Each rubber track of a washing vehicle runs round a frame made of two upright side plates. This part joins the plates along their upper edges.

Positions are y along the machine and z above the ground, in mm:

- The side plates stand 190 apart inside, are 10 thick, and run from y = 245 to 1900. Their upper edges are at z = 350.
- The part's underside lies at z = 336, on a bulkhead at y = 1080. Track shocks push that bulkhead along y with 36 kN.
- An end plate closes the frame at y = 1900.
- The idler wheel has a radius of 178 and its axle at y = 340, z = 240. It can move 30 toward the bulkhead.
- Wet gravel falls on it. 60 a year.

The idler decides where the plate may begin. At the height of the underside, 96 mm above the axle, the wheel reaches √(178² - 96²) = 150 mm from its axle. Pushed in by 30, it comes to y = 520. The plate starts at 540, which leaves 20 mm, and runs to the end plate at 1900. That makes it 190 x 1360 mm.

It is 8 mm thick. Its upper face then lies 6 mm below the side plates' edges, and this ledge takes a fillet weld from above.

Strength is no issue. If the whole 36 kN went through two seams of 1360 mm with a 4 mm throat, they would see about 3 MPa. A plain laser-cut rectangle of S355 does the job, with no holes for gravel to fall through.

CAD program (build123d, mm):

```python
"""Frame top. y is the machine's; z = 0 is the underside, 336 above the ground, and x = 0 is midway between the side plates."""

import math
from build123d import *

FRAME_IN = 190
FRAME_Y = (245, 1900)
FRAME_TOP_Y = 540
FRAME_TOP_T = 8


def outline(points):
    """A face whose edge runs counter-clockwise through corners (x, y) and round circles (x, y, r); a negative r is a hollow."""
    ring, runs = [(*p, 0)[:3] for p in points], []
    for (ax, ay, ar), (bx, by, br) in zip(ring, ring[1:] + ring[:1]):
        heading = math.atan2(by - ay, bx - ax) + math.asin((ar - br) / math.hypot(bx - ax, by - ay))
        sin, cos = math.sin(heading), math.cos(heading)
        runs.append(((ax + ar * sin, ay - ar * cos), (bx + br * sin, by - br * cos), (cos, sin)))
    with BuildSketch() as face:
        with BuildLine():
            for (start, end, way), (after, _, _) in zip(runs, runs[1:] + runs[:1]):
                Line(start, end)
                if math.dist(end, after) > 1e-6:
                    TangentArc(end, after, tangent=way)
        make_face()
    return face.sketch


def rect(x0, x1, y0, y1, r=0):
    return [(x0 + r, y0 + r, r), (x1 - r, y0 + r, r), (x1 - r, y1 - r, r), (x0 + r, y1 - r, r)]


def holes(d, points, mode=Mode.SUBTRACT):
    with Locations(*points):
        Circle(d / 2, mode=mode)


def slots(length, width, angle, points, mode=Mode.SUBTRACT):
    with Locations(*points):
        SlotOverall(length, width, rotation=angle, mode=mode)


def plate(t, edge, *drilled, slotted=(), windows=()):
    """A flat piece from z = 0 to t. edge: an outline's points, or a diameter; drilled: (d, points); slotted: (length, width, angle, points)."""
    with BuildPart() as piece:
        with BuildSketch():
            add(outline(edge)) if isinstance(edge, list) else Circle(edge / 2)
            for window in windows:
                add(outline(window), mode=Mode.SUBTRACT)
            for d, points in drilled:
                holes(d, points)
            for row in slotted:
                slots(*row)
        extrude(amount=t)
    return piece.part


result = plate(FRAME_TOP_T, rect(-FRAME_IN / 2, FRAME_IN / 2, FRAME_TOP_Y, FRAME_Y[1]))
```
